We need the upright panel that carries one wheel drive in a 454 g robot. With the lid off, it should lift out together with motor and wheel.

y runs rearward from the front wall's face; heights are from the wheel axle, which is at y 67. Floor and lid (heights -27 to -24 and 24 to 27) both have slots 10.4 x 3.4 at y 30.5, 50.5 and 70.5. A gearbox seat is glued on, 24 high from y 43 to 78.3, with a 7 mm high boss on to y 84.1. Two M3 bolts pass at y 46.5, heights ±8.75. A screw block's lug, 5 x 4, enters at y 60.5, height -17.

Lid posts stand before y 17.5 and behind y 85.5, and cables cross at y 21. Two 1.3 mm motor leads pass through near y 30 and need strain relief.

The wheel's middle is 41 mm outboard and may carry 8.9 N. Limit 6.5 g; 240 a year.

The slots are 3.4 mm wide, so 3 mm sheet drops in with 0.4 mm of play. I use laser-cut MDF.

The panel runs from y 24 to 85, behind the crossing cables and just short of the rear post. Three fingers above and three below locate it. Its outer corners are chamfered 0.6 mm to find the slots.

The wheel's load makes a moment of 8.9 × 41 = 365 N mm. Floor and lid, 48 mm apart, take it as a couple of about 8 N. Two windows, 22 x 17 and 12 x 20 mm, bring the mass to about 5.6 g. Where both are cut, 27 mm of width remains, so the stress is at most 365 / (27 × 9 / 6) = 9 MPa.

The larger window lies behind the seat, and the sheet still backs the seat's long sides. The motor leads are laced through two 2.4 mm holes, one each. A 1.3 mm lead slides in such a hole, so each gets a knot on the motor's side, about 4 mm thick, which keeps a pull off the solder tags.

The part in CadQuery (millimetres):

```python
"""Rail, drawn flat: x runs rearward from the front wall's face (the brief's y), and y is the height from the wheel axle."""

import cadquery as cq

T = 3  # MDF
PLAY = 0.2  # of a glued tab in its notch
FINGER = 10
CORNER = 4  # radius in windows
M3_HOLE = 3.2
LACE_HOLE = 2.4  # a motor lead is laced through it, and a knot on the motor's side keeps a pull off the solder tag
BLOCK_H = 9
BLOCK_LUG = (5, 4)  # wide and high, glued through the panel
AXLE_Y = 67
HEIGHT = 54
INSIDE = HEIGHT - 2 * T
RAIL_TABS = [10.5 + 2 * FINGER * k for k in range(5)]
RAIL_FINGERS = RAIL_TABS[1:4]
RAIL_Y = (24, 85)
RAIL_SCREW_Y = 60.5
RAIL_WINDOWS = [((66, 0), (22, 17)), ((34, -8), (12, 20))]  # place and size
RAIL_LACE_Y, RAIL_LACE_UP = (29.5, 35), 6.5
LEAD_IN = 0.6
TT_HOLE_X, TT_HOLES = 20.5, 17.5
SIDES = (-1, 1)  # below and above the axle's level


def lug_window(y, foot=-INSIDE / 2):
    """For the lug of a screw block that stands level with the panel's foot."""
    return (
        cq.Workplane("XY")
        .center(y, foot + BLOCK_H - BLOCK_LUG[1] / 2)
        .rect(BLOCK_LUG[0] + PLAY, BLOCK_LUG[1] + PLAY)
        .extrude(T)
    )


fingers = (
    cq.Workplane("XY")
    .pushPoints([(y, 0) for y in RAIL_FINGERS])
    .rect(FINGER, HEIGHT)
    .extrude(T)
    .edges("|Z")
    .chamfer(LEAD_IN)
)

rail = (
    cq.Workplane("XY")
    .center(sum(RAIL_Y) / 2, 0)
    .rect(RAIL_Y[1] - RAIL_Y[0], INSIDE)
    .extrude(T)
    .edges("|Z")
    .chamfer(LEAD_IN)
    .union(fingers)
    .cut(lug_window(RAIL_SCREW_Y))
)

for place, size in RAIL_WINDOWS:
    window = cq.Workplane("XY").center(*place).rect(*size).extrude(T).edges("|Z").fillet(CORNER)
    rail = rail.cut(window)

motor_holes = (
    cq.Workplane("XY")
    .pushPoints([(AXLE_Y - TT_HOLE_X, side * TT_HOLES / 2) for side in SIDES])
    .circle(M3_HOLE / 2)
    .extrude(T)
)
lace_holes = (
    cq.Workplane("XY")
    .pushPoints([(y, RAIL_LACE_UP) for y in RAIL_LACE_Y])
    .circle(LACE_HOLE / 2)
    .extrude(T)
)

result = rail.cut(motor_holes).cut(lace_holes)
```
